In a drone motor whose outside rotates, this piece joins the magnet ring to the shaft and drives the propeller, with 0.61 N m at its peak and 19,980 rpm unloaded at 22.2 V, while cooling air passes through it. Heights are from the motor's mounting face: the shaft has a 5.525 mm seat above a 6.8 mm collar at 27.8; the steel ring, 41.5 mm outside, ends at 27.3 with a 39 mm recess 2.5 deep over a 37.5 mm bore; fourteen magnets of 20 degrees each, 3 mm thick, end at 25 and need even spacing; still windings reach 27.2 within a 14.5 mm radius. The propeller's plain plastic hub is clamped at 35, and 2,000 motors are built a year.

At this speed everything has to run true to the shaft, so I turn the cap from 7075 bar and cut the hub bore and the ring's spigot in one chucking. The bore is 5.5 mm, a 0.025 mm press on the shaft, and the spigot is 39.04 mm, a 0.04 mm press in the ring.

Below the spigot stand fourteen teeth, 3 mm high, between milled pockets of 20.4 degrees. Each magnet drops into a pocket, so no jig is needed to space them.

Six windows let air through and leave spokes 2.6 mm wide. Peak torque puts 0.61 / (6 x 0.0182) = 5.6 N on each spoke's outer end, under 30 MPa in bending. The underside lies at 27.8, 0.6 mm over the windings.

A plastic hub on a smooth seat would slip, so the 14 mm seat carries twelve radial grooves, 0.3 mm deep, whose edges bite into it. Anodising finishes the part.

The model, in FreeCAD:

```python
"""Bell cap."""

import FreeCAD as App
import Part
from FreeCAD import Vector

LEAD_IN = 0.3
STATOR_H = 15
STATOR_Z = 10
POLES = 14
MAGNET_ARC, SPACER_TOOTH_H, MAGNET_PLAY = 20, 3, 0.2  # teeth on the cap's spigot set the pole pitch; arc and play in degrees
BELL_D = 41.5
SEAM_Z = 27.3
RIM_Z = 29.6
SEAT_Z = 35
SEAT_D = 14
RING_BORE, SPIGOT_D, SPIGOT_PRESS, SPIGOT_BORE, CAP_UNDER = 37.5, 39, 0.04, 35, 27.8  # 2 mm of steel behind the magnets carry their flux at 1.7 T
MAGNET_TOP = STATOR_Z + STATOR_H  # the magnets stop against the cap's spigot
CAP_FOOT = MAGNET_TOP - SPACER_TOOTH_H
WINDOW_FLOOR = CAP_UNDER - 0.3
SERRATIONS, SERRATION_R, SERRATION_W, SERRATION_DEPTH = 12, 4, 1, 0.3  # they bite into the propeller's hub
SPOKES, SPOKE_W, WINDOW_R, WINDOW_CORNER = 6, 2.6, (8.5, 18.2), 1.6
HUB_BORE = 5.5

ORIGIN, Z_AXIS = Vector(0, 0, 0), Vector(0, 0, 1)


def turned(*profile):
    """A half section (radius, z), to revolve about z."""
    points = [Vector(r, 0, z) for r, z in profile]
    return Part.Face(Part.makePolygon(points + points[:1]))


def polar(shape, count, start=0):
    """Copies of a shape, evenly spaced about z."""
    return [shape.rotated(ORIGIN, Z_AXIS, start + i * 360 / count) for i in range(count)]


CAP_TOP = [(SEAT_D / 2, SEAT_Z), (SEAT_D / 2, SEAT_Z - 4), (WINDOW_R[1], RIM_Z), (BELL_D / 2 - 0.6, RIM_Z), (BELL_D / 2, RIM_Z - 0.6)]
CAP_SPIGOT = [(RING_BORE / 2 - 0.05, CAP_FOOT), (RING_BORE / 2 - 0.05, MAGNET_TOP), ((SPIGOT_D + SPIGOT_PRESS) / 2, MAGNET_TOP), ((SPIGOT_D + SPIGOT_PRESS) / 2, SEAM_Z), (BELL_D / 2, SEAM_Z)]

cap = turned((HUB_BORE / 2, SEAT_Z), *CAP_TOP, *reversed(CAP_SPIGOT), (SPIGOT_BORE / 2, CAP_FOOT),
             (SPIGOT_BORE / 2, CAP_UNDER), (HUB_BORE / 2 + LEAD_IN, CAP_UNDER),
             (HUB_BORE / 2, CAP_UNDER + LEAD_IN)).revolve(ORIGIN, Z_AXIS, 360)

pocket = Part.makeCylinder(BELL_D / 2, SPACER_TOOTH_H, Vector(0, 0, CAP_FOOT), Z_AXIS, MAGNET_ARC + 2 * MAGNET_PLAY)
cap = cap.cut(polar(pocket, POLES, -MAGNET_PLAY))  # a pocket for each magnet

window_h = SEAT_Z - WINDOW_FLOOR
floor = Vector(0, 0, WINDOW_FLOOR)
windows = Part.makeCylinder(WINDOW_R[1], window_h, floor).cut(Part.makeCylinder(WINDOW_R[0], window_h, floor))
spoke = Part.makeBox(BELL_D / 2, SPOKE_W, window_h, Vector(0, -SPOKE_W / 2, WINDOW_FLOOR))
windows = windows.cut(polar(spoke, SPOKES))
rounded = []
for window in windows.Solids:
    corners = [e for e in window.Edges if e.BoundBox.ZLength > window_h / 2]
    rounded.append(window.makeFillet(WINDOW_CORNER, corners))
cap = cap.cut(rounded)

# each serration has a round inner end and runs out past the seat
z = SEAT_Z - SERRATION_DEPTH
start = Vector(SERRATION_R, -SERRATION_W / 2, z)
end = Vector(SERRATION_R, SERRATION_W / 2, z)
sides = Part.makePolygon([start, Vector(SEAT_D - SERRATION_R, -SERRATION_W / 2, z),
                          Vector(SEAT_D - SERRATION_R, SERRATION_W / 2, z), end])
inner_end = Part.Arc(end, Vector(SERRATION_R - SERRATION_W / 2, 0, z), start).toShape()
serration = Part.Face(Part.Wire(sides.Edges + [inner_end])).extrude(Vector(0, 0, SERRATION_DEPTH))
cap = cap.cut(polar(serration, SERRATIONS))

result = cap.removeSplitter()
Part.show(result)
```
